Rear half of a toy robot's head, which houses a ring launcher.

- Datum: ear plane and floor; x sideways, y back, z up.
- Face shell: meets it at y 0. Its 4.4 mm screw posts end ahead of that, at x ±24, z 233 (10 mm) and x ±30, z 182 (6 mm).
- Ear caps: 8 mm spigots on the axis y 0, z 212.
- Helmet: turns on that axis, inner radius 41.4 mm; above z 185 the head stays inside it. Open, it must rest at z 179, y 23 to 29.
- Launcher deck: 1.5 mm thick, top at z 188.8; side tabs to x ±38.2, y 4.4; tail to y 28.
- Magazine tube: 34.5 mm bore round y 5, loaded from above.
- Torso: split at y 0, its rear half put on after the head; 1.6 mm roof with its top at z 168.5; hexagonal hole, 30 mm over its side corners. The head must not turn or pull out.
- Leads: four, up to 1.2 mm thick, run from the torso through the neck to the launcher's motor and the eyes.
- A press of 110 N on the head goes down to that roof.
- 100,000 a year.

A shell with this many seats is moulded, in ABS, with 1.6 mm walls and everything drawn front to back. It stays within 41 mm of the ear axis where the helmet passes.

The screws go in from behind, out of sight. Their wells reach past the seam to the face's posts, so short screws will do. The ear holes and the loading hole are split at the seam and need no slides.

The launcher is only pushed in. Two slotted ribs at x ±9 take the deck's tail, and a notched rib on each side takes its tabs. The slots flare at the mouth, so the deck finds them unseen.

Half a hexagonal stem, hollow for the leads, fills the torso's hole and stops the head from turning. A flange under the roof stops it from pulling out. The floor round the neck is thickened where the press comes down. A small lug behind it catches the open helmet.

CAD program (FreeCAD, mm):

```python
"""Head back."""

import math
import FreeCAD as App
import Part
from FreeCAD import Vector

WALL = 1.6
RIB = 1.2
DRAFT = 1.0  # degrees, on shells
FINE_DRAFT = 0.7  # degrees, on ribs, posts and bores
SHUT_OFF = 3.0  # degrees, on edges at which cavity and core shut on each other
SEAT = 0.1  # seats and cemented pegs
CLEARANCE_D = 2.6
POST_D = 4.4
POCKET_D = 4.9
WELL_D = 7.1
EAR_Z = 212
HEAD_ROWS = [(169.5, 18, 17, 2.1, 17, 2), (171, 25, 24, 2.2, 21.5, 2), (174.5, 33, 31.5, 2.3, 24, 1.8), (180, 39, 37, 2.3, 26.5, 1.7), (187.5, 42.3, 40.5, 2.3, 32.2, 1.7),
             (197, 43.2, 42.8, 2.3, 37.6, 1.9), (209, 43.2, 43.5, 2.3, 40.5, 2), (219, 42.6, 41.6, 2.3, 40, 2), (227, 41, 37.7, 2.15, 37.7, 2), (236, 37, 32.7, 2, 32.7, 2),
             (244, 28.5, 25, 2, 25, 2), (249.5, 18, 15.8, 2, 15.8, 2), (251.5, 11, 9.5, 2, 9.5, 2)]
NECK_R, NECK_Z = 20.3, 168.7
NECK_PAD = [(16.5, 172.5), (22, 173), (34, 177.6), (34, 165), (16.5, 165)]  # thickens the floor where the head bears on the chest
NECK_STEM = [(15, 0), (9.5, 9.3), (-9.5, 9.3), (-15, 0), (-9.5, -9.3), (9.5, -9.3)]  # a hexagon, so that the head can't turn
HEAD_SCREWS = [(24, 233, 10), (30, 182, 6)]  # x, z, and how far ahead the halves meet
EAR_SPIGOT_D = 8
HELMET_STOP_Z = 179.2
TORSO_TOP = 168.5
DECK_Z = 188.8
DECK_T = 1.5
DECK = [(17.6, -45.9, 1), (17.6, -32), (26, -27), (34.6, -12), (34.6, -4.4), (38.2, -4.4), (38.2, 4.4), (34.6, 4.4), (34.6, 6.5), (21, 8.5), (17, 20.5), (6, 28.3)]
TAIL_SLOT = (9, 23)  # x and y at which the back of the head holds the deck's tail
MAGAZINE_Y, MAGAZINE_D, MAGAZINE_TOP = 5, 34.5, 248
# sketch planes: (y, z) along x; (x, z) along -y; (x, y) along z
SIDE, FRONT, PLAN = App.Rotation(Vector(1, 1, 1), 120), App.Rotation(Vector(1, 0, 0), 90), App.Rotation()
PAST = 1.0  # half bodies run this far past their seam and are trimmed to it


def slope(degrees):
    return math.tan(math.radians(degrees))


def rectangle(u0, v0, u1, v1, radius=0):
    return [(u0, v0, radius), (u1, v0, radius), (u1, v1, radius), (u0, v1, radius)]


def flipped(points, side=-1):
    return [(side * p[0], *p[1:]) for p in points]


def outline(plane, points, level, grow=0.0):
    """The closed wire through corners (u, v) or (u, v, radius), moved outward by grow."""
    corners = [Vector(p[0], p[1], 0) for p in points]
    sense = math.copysign(1, sum(a.cross(b).z for a, b in zip(corners, corners[1:] + corners[:1])))
    runs = []
    for k, corner in enumerate(corners):
        come = (corner - corners[k - 1]).normalize()
        go = (corners[(k + 1) % len(corners)] - corner).normalize()
        bend = math.atan2(come.cross(go).z, come.dot(go))
        tip = corner + Vector(come.y + go.y, -come.x - go.x, 0) * (sense * grow / (1 + come.dot(go)))
        radius = points[k][2] if len(points[k]) > 2 else 0
        if radius:
            radius = max(radius + grow * sense * math.copysign(1, bend), 0.2)
            lead = radius * math.tan(abs(bend) / 2)
            inward = (go - come).normalize()
            run = [tip - come * lead, tip + inward * (radius / math.cos(bend / 2) - radius), tip + go * lead]
        else:
            run = [tip]
        runs.append([plane.multVec(Vector(p.x, p.y, level)) for p in run])
    edges = []
    for run, following in zip(runs, runs[1:] + runs[:1]):
        if len(run) == 3:
            edges.append(Part.Arc(*run).toShape())
        edges.append(Part.makeLine(run[-1], following[0]))
    return Part.Wire(edges)


def prism(plane, points, start, end, draft=0.0, grow=0.0):
    """An outline drawn on plane and extruded from start to end; it narrows toward end by the draft."""
    first = outline(plane, points, start, grow)
    if not draft:
        return Part.Face(first).extrude(plane.multVec(Vector(0, 0, end - start)))
    last = outline(plane, points, end, grow - abs(end - start) * slope(draft))
    return Part.makeLoft([first, last], True, True)


def running_sum(steps):
    marks = [0.0]
    for step in steps:
        marks.append(marks[-1] + step)
    return marks


def span(marks, s):
    """The index of the interval between marks that holds s."""
    k = 0
    while k < len(marks) - 2 and marks[k + 1] <= s:
        k += 1
    return k


def through(rows, count=240):
    """Many rows on curves that pass through the given ones and never overshoot them."""
    steps = [math.hypot(b[0] - a[0], max(abs(b[1] - a[1]), abs(b[2] - a[2]))) for a, b in zip(rows, rows[1:])]
    rates = [[(v - u) / h for u, v in zip(a, b)] for a, b, h in zip(rows, rows[1:], steps)]
    slopes = [rates[0], *([2 * p * q / (p + q) if p * q > 0 else 0 for p, q in zip(a, b)] for a, b in zip(rates, rates[1:])), rates[-1]]
    marks, out = running_sum(steps), []
    for i in range(count):
        s = marks[-1] * i / (count - 1)
        k = span(marks, s)
        t, h = (s - marks[k]) / steps[k], steps[k]
        out.append([(1 + 2 * t) * (1 - t) ** 2 * a + t * (1 - t) ** 2 * h * p + t * t * (3 - 2 * t) * b + t * t * (t - 1) * h * q
                    for a, b, p, q in zip(rows[k], rows[k + 1], slopes[k], slopes[k + 1])])
    return out


def inset_rows(rows, inset):
    """The rows of a body whose surface lies inset inside that of the given rows."""
    curves = []
    for column in (1, 2):
        curve = []
        for k, row in enumerate(rows):
            a, b = rows[max(k - 1, 0)], rows[min(k + 1, len(rows) - 1)]
            along = Vector(b[0] - a[0], b[column] - a[column], 0).normalize()
            point = (row[0] + inset * along.y, row[column] - inset * along.x)
            if not curve or point[0] > curve[-1][0]:
                curve.append(point)
        curves.append(curve)
    curves.append([(row[0], row[3]) for row in rows])

    def height(curve, s):
        k = span([point[0] for point in curve], s)
        (s0, v0), (s1, v1) = curve[k], curve[k + 1]
        return v0 + (v1 - v0) * (s - s0) / (s1 - s0)

    first, last = max(c[0][0] for c in curves[:2]), min(c[-1][0] for c in curves[:2])
    places = [first + (last - first) * (1 - math.cos(math.pi * k / 200)) / 2 for k in range(201)]
    return [(s, *(height(curve, s) for curve in curves)) for s in places]


def spline(points, start, end):
    """The cubic spline through points at parameters 0, 1, 2..., with these derivatives at its ends."""
    second, last_but_one = points[0] + start / 3, points[-1] - end / 3
    inner = [p * 6 for p in points[1:-1]]
    inner[0] = inner[0] - second * 1.5
    inner[-1] = inner[-1] - last_but_one * 1.5
    weights = [3.5] + [4.0] * (len(inner) - 2) + [3.5]
    for k in range(1, len(inner)):
        inner[k] = inner[k] - inner[k - 1] / weights[k - 1]
        weights[k] -= 1 / weights[k - 1]
    inner[-1] = inner[-1] / weights[-1]
    for k in reversed(range(len(inner) - 1)):
        inner[k] = (inner[k] - inner[k + 1]) / weights[k]
    poles = [points[0], second, *inner, last_but_one, points[-1]]
    curve = Part.BSplineCurve()
    curve.buildFromPolesMultsKnots(poles, [4] + [1] * len(inner) + [4], [float(k) for k in range(len(points))], False, 3)
    return curve.toShape()


def half_section(z, half, depth, fullness, lean):
    """Half a superellipse that leans in from the seam, for draft."""
    high = depth + PAST
    lean = min(lean * high, 0.5 * half)
    angles = [math.pi * k / 200 for k in range(201)]
    rises = [0, *(math.sin(t) ** (2 / fullness) for t in angles[1:-1]), 0]
    fine = [Vector((half - lean * r) * math.copysign(abs(math.cos(t)) ** (2 / fullness), math.cos(t)), high * r - PAST, z) for t, r in zip(angles, rises)]
    run = running_sum([(b - a).Length for a, b in zip(fine, fine[1:])])
    points = [fine[0]]
    for k in range(1, 12):
        length = run[-1] * k / 12
        i = span(run, length)
        points.append(fine[i] + (fine[i + 1] - fine[i]) * ((length - run[i]) / (run[i + 1] - run[i])))
    points.append(fine[-1])
    start, end = [Vector(-lean, way * high, 0).normalize() * (run[-1] / 12) for way in (1, -1)]
    return Part.Wire([spline(points, start, end), Part.makeLine(fine[-1], fine[0])])


def half_body(rows, inset=0.0, sections=16):
    """A smooth half body through rows (z, half width, depth, fullness); its seam is the plane y = 0."""
    rows = through(inset_rows(through(rows), inset), sections)
    near = [(rows[max(k - 1, 0)], rows[min(k + 1, len(rows) - 1)]) for k in range(len(rows))]
    steep = [min(math.hypot(1, (b[1] - a[1]) / (b[0] - a[0])), 4) for a, b in near]
    return Part.makeLoft([half_section(*row, slope(1.2) * k) for row, k in zip(rows, steep)], True, False, False, 8)


DECK_UNDER = DECK_Z - DECK_T


def head_form(inset=0.0):
    body = half_body([(z, half, depth, fullness) for z, half, _, _, depth, fullness in HEAD_ROWS], inset, 20)
    collar = Part.makeCylinder(NECK_R - inset, 6, Vector(0, 0, NECK_Z - 1)).rotated(Vector(0, 0, 0), Vector(0, 0, 1), -90)
    collar = collar.common(prism(FRONT, rectangle(-30, NECK_Z - 0.05, 30, 190), 2, -30, FINE_DRAFT, -inset))
    stem = prism(PLAN, NECK_STEM, NECK_Z - 3.6 - 8 * inset, NECK_Z + 3, grow=-inset)
    return body.fuse(collar).fuse(stem)


def head_openings():
    """The loading hole in the top and the seats of the ear caps."""
    r = MAGAZINE_D / 2 + 0.3
    rear = r + 0.4 - (MAGAZINE_Y + r) * slope(SHUT_OFF)
    hole = [(r + 0.4, 0), (rear, MAGAZINE_Y + r, rear - 0.5), (-rear, MAGAZINE_Y + r, rear - 0.5), (-r - 0.4, 0), (1 - r, MAGAZINE_Y - r, 12.5), (r - 1, MAGAZINE_Y - r, 12.5)]
    seats = [Part.makeCylinder((EAR_SPIGOT_D + SEAT) / 2, 20, Vector(x, 0, EAR_Z), Vector(1, 0, 0)).rotated(Vector(0, 0, EAR_Z), Vector(1, 0, 0), 90) for x in (40, -60)]
    return [prism(PLAN, hole, MAGAZINE_TOP - 10, 270), *seats]


def deck_slot(mouth, floor, play):
    """The room for the deck in a rib, from a flared mouth to its floor at these y."""
    edges = [(mouth - 1, 1.2), (mouth + 1.5, SEAT), (floor, play)]
    return prism(SIDE, [*((y, DECK_Z + out) for y, out in edges), *((y, DECK_UNDER - out) for y, out in edges[::-1])], -39, 39)


def deck_ribs():
    """Two slotted ribs round the deck's tail."""
    (x, y), top, floor = TAIL_SLOT, DECK_Z + 3, DECK[-1][1] - 0.7
    ribs = [prism(FRONT, flipped(rectangle(x - RIB / 2, 172, x + RIB / 2, top), x_side), -y, -48, -FINE_DRAFT) for x_side in (1, -1)]
    return [rib.cut(deck_slot(y, floor, 0)) for rib in ribs]


def head_shell():
    """The back half of the head with its neck flange, and the ribs that hold the launcher's deck."""
    top = TORSO_TOP - WALL - SEAT
    collar = prism(PLAN, NECK_STEM, top - 5, top + 5, grow=2.6).cut(prism(PLAN, NECK_STEM, top - 5, top + 5, grow=-WALL / 2))
    flange = collar.common(prism(FRONT, rectangle(-30, top - WALL - 0.2, 30, top), 2, -20, DRAFT))
    ribs = [prism(FRONT, flipped(rectangle(35, 178, 36.1, DECK_Z + 3), x_side), 0, -40, -FINE_DRAFT) for x_side in (1, -1)]
    pads = [prism(FRONT, flipped(NECK_PAD, x_side), 2, -40, -FINE_DRAFT) for x_side in (1, -1)]
    notch = deck_slot(0, 4.5, 0.05)
    shell = head_form().fuse(flange)
    shell = shell.cut(Part.makeBox(600, 300, 600, Vector(-300, -300, -300)))
    shell = shell.cut(head_form(WALL).cut([rib.cut(notch) for rib in ribs] + deck_ribs() + pads))
    return shell.cut(head_openings())


def make_head_back():
    core = head_form(WALL / 2)
    outside = Part.makeBox(600, 300, 600, Vector(-300, 0, -300)).cut(core)
    along = Vector(0, 1, 0)
    posts, pockets = [], []
    for x, z, meet in HEAD_SCREWS:
        for side in (1, -1):
            # each post ends within the wall
            post = Part.makeCone(WELL_D / 2, WELL_D / 2 + 71 * slope(FINE_DRAFT), 71, Vector(side * x, -meet - 1, z), along)
            posts.append(post.cut(outside))
            # the room for the driver and the head, the screw's hole, and the seat of the post
            length = 75 - WALL
            pockets += [Part.makeCone(POCKET_D / 2, POCKET_D / 2 + length * slope(FINE_DRAFT), length, Vector(side * x, WALL - meet, z), along),
                        Part.makeCylinder(CLEARANCE_D / 2, 2.5, Vector(side * x, -meet - 0.5, z), along),
                        Part.makeCylinder(POST_D / 2 + SEAT, 1.5, Vector(side * x, -meet - 1.5, z), along)]
    stop = prism(FRONT, rectangle(-5, HELMET_STOP_Z - 2, 5, HELMET_STOP_Z, 0.4), -29.5, -23, -FINE_DRAFT).cut(core)  # the open helmet rests on it
    back = head_shell().fuse(posts + [stop])
    return back.cut(pockets).removeSplitter()


result = make_head_back()
Part.show(result)
```
